The lid latch of a delivery robot has a swinging claw. This part is its pivot, standing on a bracket.

Distances are from the bracket's face, along the pivot's axis.

- The claw is 3 mm stainless sheet with an 8.25 mm bore. Its mid-plane must run about 14.2 mm out, in line with the striker.
- An M5 screw passes through everything along the axis. Under its head is a washer, 20 mm across and 1.2 mm thick.
- A proximity sensor looks at the claw 36 mm from the axis. Its face is 11.3 mm out, and it sees reliably up to 2.4 mm.

The claw swings 45° at each delivery. Locked, it takes a 200 N pull square to the axis. Expect damp air and no regular greasing. We build 40 robots a year, with one latch each.

Two things matter: the claw must turn without grease, and it mustn't rock out of the sensor's range. Brass C360 runs well against stainless steel and turns cleanly on the bar in one piece.

The body is 20 mm in diameter and 12.5 long. Then comes an 8 mm journal, 3.3 long, which leaves the 3 mm claw 0.3 mm of end play once the washer is tight. Shoulder and washer are both 20 mm wide, so the claw can tilt only 0.3 / 20. At 36 mm that is 0.54 mm. The sensor's gap stays between 0.8 and 1.9 mm.

A 5.2 mm bore passes the screw. The 200 N pull bends the journal at its shoulder by 200 × 1.65 = 330 N·mm, which is 8 N/mm². The wide foot adds only 200 × 14.2 / 10 = 284 N to the screw.

A 0.3 mm chamfer helps the claw on.

The part in build123d (millimetres):

```python
"""Claw post."""

from build123d import *

CLAW_POST_D, CLAW_POST_L, JOURNAL_D, JOURNAL_L = 20, 12.5, 8, 3.3


def outline(plane, corners):
    """A flat outline through corners (u, v) or (u, v, radius)."""
    with BuildSketch(plane) as flat:
        with BuildLine():
            Polyline(*[c[:2] for c in corners], close=True)
        make_face()
        for u, v, radius in (c for c in corners if len(c) == 3):
            fillet(flat.vertices().sort_by_distance((u, v, 0))[0], radius)
    return flat.sketch


def turned(*profile):
    """A body of revolution about z from its (r, z) corners."""
    with BuildPart() as body:
        revolve(outline(Plane.XZ, profile), Axis.Z)
    return body.part


r, journal, top = CLAW_POST_D / 2, JOURNAL_D / 2, CLAW_POST_L + JOURNAL_L

result = turned((2.6, 0), (r, 0), (r, CLAW_POST_L), (journal, CLAW_POST_L), (journal, top - 0.3), (journal - 0.3, top), (2.6, top))
```
